- Carries the driven end of a tine rotor, its gear motor and one end of the hood. 40 a year.
- Datum: rotor axis; (rearward, up) in mm. Sand lies 112 below.
- Support: a steel block centred at (185, 57), tilted 32° up to the rear. Along that line it has two M12 threads at ±16 and two 8 mm dowels at ±35.
- Rotor: 25 mm shaft; bearing with two M10 screws 99 apart, on a line at 33°.
- Gear motor: 254 mm from the axis on the same 33° line, 40 mm pilot, four M6 screws in an upright square of 50. It must move 3 mm either way to set the chain.
- A 20 mm cross bar passes at (145, 143).
- Hood's outer line, 2 mm thick: (-122, 20), (-122, 48), (-103, 95), (-24, 133), (0, 126). From there a narrower lip rises beside the plate, on its inner side, to (55, 146). The hood is screwed to three tabs, which are welded to the plate.
- Chain pull: 1,170 N at peak, 61 mm outside the plate.
- The tines' 33 mm gap to the blade must return after refitting.

Rotor and motor sit on the same plate, so the chain's pull closes inside it and hardly pushes on the support. But the chain runs 63.5 mm from the plate's middle, so the pull also tilts the motor, by 1,170 N × 63.5 mm = 74 N m, and the support must hold most of that. Taken all in bending by a section as wide as the riser, 142 × 5 mm, it gives about 125 MPa, against a yield of 235. A flat plate of 5 mm S235 is enough; it is laser-cut, with no bends.

The dowels place it. The front one fits a reamed 8.03 mm hole. The rear one stands in a slot, 10 × 8.2 mm, which only stops rotation and forgives the spacing. Its 0.2 mm of play over 70 mm moves the rotor, 160 mm away, by less than half a millimetre. The M12 screws only clamp.

The pilot and the motor's four screws have slots along the 33° line, 3 mm either way. The upper front edge follows the hood with half a millimetre to spare. The lower edge ends 50 mm below the axis, clear of the sand. Behind the hood a riser goes up to 238 mm.

CAD program (build123d, mm):

```python
"""Right end plate. The rotor's gear motor slides in its slots to set the chain.
It is drawn in (rearward, up) from a point on the sand 745 mm behind the rotor's axis, which so lies at (-745, 112)."""

from math import atan2, cos, degrees, radians, sin
from build123d import *

Z = Vector(0, 0, 1)
RIGHT, LEFT = SIDES = (-1, 1)
CLEAR = {3: 3.4, 4: 4.5, 5: 5.5, 6: 6.6, 8: 9, 10: 11, 12: 13.5, 16: 16.5}  # clearance holes


def polar(radius, angle, centre=(0, 0)):
    return centre[0] + radius * cos(radians(angle)), centre[1] + radius * sin(radians(angle))


def along(origin, angle, run, rise=0):
    """The point that lies run along a slope from origin, and rise above it."""
    return polar(rise, angle + 90, polar(run, angle, origin))


SKIN = 2
SHAFT_D = 25
FLANGE_HOLES = 99
TAKE_UP = 3
CHAIN_PITCH = 12.7
ARM_T = 5
ARM_ANGLE = 32
ARM_BLOCK_AT = (-560, 169)
ARM_BOLT = 16
END_PLATE_RISER = (-638, -496, 350)  # its front, back and top
ARM_DOWEL = 35
DOWEL_SLIP = 8.03
DOWEL_SLOT = (10, 8.2)
ROTOR_AT = (-745, 112)
ROTOR_CHAIN_ANGLE = 33
ROTOR_SPAN = 20
ROTOR_DRIVE_AT = polar(ROTOR_SPAN * CHAIN_PITCH, ROTOR_CHAIN_ANGLE, ROTOR_AT)
ROTOR_DRIVE_SCREWS = [(a * 25, b * 25) for a in SIDES for b in SIDES]
CROSS_BAR_AT = (-600, 255)
CROSS_BAR_D = 20
HOOD_LINE = [(-867, 132), (-867, 160), (-848, 207), (-769, 245), (-745, 238), (-690, 258)]


def plate(outline, thickness, holes=(), corner=0):
    """A flat plate. A point of the outline may carry its own corner radius; holes are (x, y, diameter)."""
    with BuildPart() as part:
        with BuildSketch() as sketch:
            Polygon(*[p[:2] for p in outline], align=None)
            for p in outline:
                if radius := (p[2] if len(p) > 2 else corner):
                    fillet(sketch.vertices().sort_by_distance((*p[:2], 0))[0], radius)
            for x, y, d in holes:
                with Locations((x, y)):
                    Circle(d / 2, mode=Mode.SUBTRACT)
        extrude(amount=thickness, dir=Z)
    return part.part


def sized(points, d):
    return [(x, y, d) for x, y in points]


def flange_screws(at, angle=0):
    return [polar(a * FLANGE_HOLES / 2, angle, at) for a in SIDES]


def hood_slope(k):
    (y0, z0), (y1, z1) = HOOD_LINE[k:k + 2]
    return degrees(atan2(z1 - z0, y1 - y0))


def under_hood(k):
    """The end plates' corner under one of the hood's bends."""
    before, after = hood_slope(k - 1), hood_slope(k)
    return polar((SKIN + 0.5) / cos(radians(before - after) / 2), (before + after) / 2 - 90, HOOD_LINE[k])


ARM_BOLTS, ARM_DOWELS = ([along(ARM_BLOCK_AT, ARM_ANGLE, a * reach) for a in SIDES] for reach in (ARM_BOLT, ARM_DOWEL))


def make_left_end_plate():
    """The front dowel places it; the rear one stands in a slot, and only keeps it from turning."""
    front, back, top = END_PLATE_RISER
    outline = [(*under_hood(k), 3) for k in (1, 2, 3)] + [under_hood(4), (front, 230, 8), (front, top, 8), (back - 56, top, 8), (back, top - 56, 14), (back, 212, 14), (*along(ARM_BLOCK_AT, ARM_ANGLE, 50, -20), 20),
                                                          (*along(ARM_BLOCK_AT, ARM_ANGLE, -78, -20), 20), (-672, 100, 30), (-715, 62, 30), (under_hood(1)[0], 62, 66)]
    holes = [(*ROTOR_AT, SHAFT_D + 4), (*CROSS_BAR_AT, CROSS_BAR_D + 0.6), (*ARM_DOWELS[0], DOWEL_SLIP)] + sized(flange_screws(ROTOR_AT, ROTOR_CHAIN_ANGLE), CLEAR[10])
    with BuildPart() as part:
        add(plate(outline, ARM_T, holes + sized(ARM_BOLTS, CLEAR[12])))
        with BuildSketch():
            with Locations(ARM_DOWELS[1]):
                SlotOverall(*DOWEL_SLOT, rotation=ARM_ANGLE)
        extrude(amount=ARM_T, mode=Mode.SUBTRACT)
    return part.part


with BuildPart() as part:
    add(make_left_end_plate())
    with BuildSketch():
        with Locations(ROTOR_DRIVE_AT):
            SlotCenterToCenter(2 * TAKE_UP, 40.5, rotation=ROTOR_CHAIN_ANGLE)
            with Locations(*ROTOR_DRIVE_SCREWS):
                SlotCenterToCenter(2 * TAKE_UP, CLEAR[6], rotation=ROTOR_CHAIN_ANGLE)
    extrude(amount=ARM_T, mode=Mode.SUBTRACT)

result = part.part
```
